Each timer has seven of these, 2.1 million a year, to bring up to 20 A from the dryer's harness to a switch blade. Everything is measured from the back of the plastic floor, which is 3.5 mm thick here with a slot of 8.6 x 0.91 mm: behind it a receptacle for a 6.35 x 0.81 mm tab grips 8 mm deep and is pushed on with 80 N; in front, an 8 mm wide blade is fixed by two 1.6 mm rivets, 5 mm apart, centred at 7.7 mm in some places and 12.7 mm in others. One of the seven takes no blade but the 0.8 mm wire of a resistor, soldered, clear of the receptacle.

At this number one shape should serve every place, so it has two pairs of rivet holes, at 7.7 and 12.7 mm. I blank it from 0.81 mm brass, the tab's own thickness, which conducts well and is soft enough to stake. At 20 A it carries 20 / 4.1 = 4.9 A/mm² beside its eye.

An 8.4 mm neck fills the slot, and a 10.4 mm head bears on the floor with its shoulders when the receptacle is pulled off. Behind the floor, ears are staked out to the same 10.4 mm and take the push: 80 / (2 × 0.9 × 0.81) = 55 MPa on the plastic.

The tab is 11 mm long. With the receptacle over the last 8 mm, 3 mm stay free for the ears and for a 1.3 mm eye, into which the resistor's wire hooks before soldering. A 1.7 mm hole gives the receptacle its detent, and the tip tapers to lead it on.

The model, in CadQuery:

```python
"""Terminal. Takes a blade at either of two levels. Its shoulders bear inside the floor, its ears are staked behind it."""

import cadquery as cq

WALL = 2
PAD_H = 1.5  # round each terminal slot
ROW_Z = 7.7
TRACK_W = 5
BLADE_W = 8
RIVET_PITCH = 5
RIVET_HOLE = 1.7
TAB_W, TAB_T, TAB_L, TAB_HOLE, TAB_GRIP = 6.35, 0.81, 11, 1.7, 8
NECK_W = 8.4
HEAD_W = 10.4
STAKE_H = 1
STAKE_W = 10.4
EYE_D, EYE_Z = 1.3, -1.2  # for the resistor's lead
HEAD_TOP = ROW_Z + TRACK_W + BLADE_W / 2
SEAT = WALL + PAD_H


def terminal_outline(staked=True):
    """(x, z) from the tab's tip; z = 0 is the housing's back."""
    tab, neck, head = TAB_W / 2, NECK_W / 2, HEAD_W / 2
    high = STAKE_H * (STAKE_W - TAB_W) / (NECK_W - TAB_W)
    ear = [(tab, -STAKE_H), (STAKE_W / 2, -STAKE_H), (STAKE_W / 2, 0), (neck, 0)] if staked else [(tab, -high), (neck, -high)]
    right = [(tab - 0.9, -TAB_L), (tab, 1.2 - TAB_L), *ear, (neck, SEAT), (head, SEAT), (head, HEAD_TOP)]
    return right + [(-x, z) for x, z in right[::-1]]


RIVETS = [(x * RIVET_PITCH / 2, ROW_Z + row * TRACK_W) for x in (-1, 1) for row in (0, 1)]
staked = True

terminal = (
    cq.Workplane("XZ")
    .polyline(terminal_outline(staked))
    .close()
    .pushPoints(RIVETS)
    .circle(RIVET_HOLE / 2)
    .pushPoints([(0, TAB_GRIP / 2 - TAB_L)])
    .circle(TAB_HOLE / 2)
    .pushPoints([(0, EYE_Z)])
    .circle(EYE_D / 2)
    .extrude(TAB_T / 2, both=True)
)

# the tab's tip
terminal = terminal.edges("|Y").filter(lambda e: e.Center().z < 1.3 - TAB_L).fillet(0.5)

# the shoulders
terminal = (
    terminal.edges("|Y")
    .filter(lambda e: abs(e.Center().z - SEAT) < 0.01 and abs(e.Center().x) > NECK_W / 2 + 0.1)
    .fillet(0.4)
)

# the head's top
terminal = terminal.edges("|Y").edges(">Z").fillet(1)

result = terminal
```
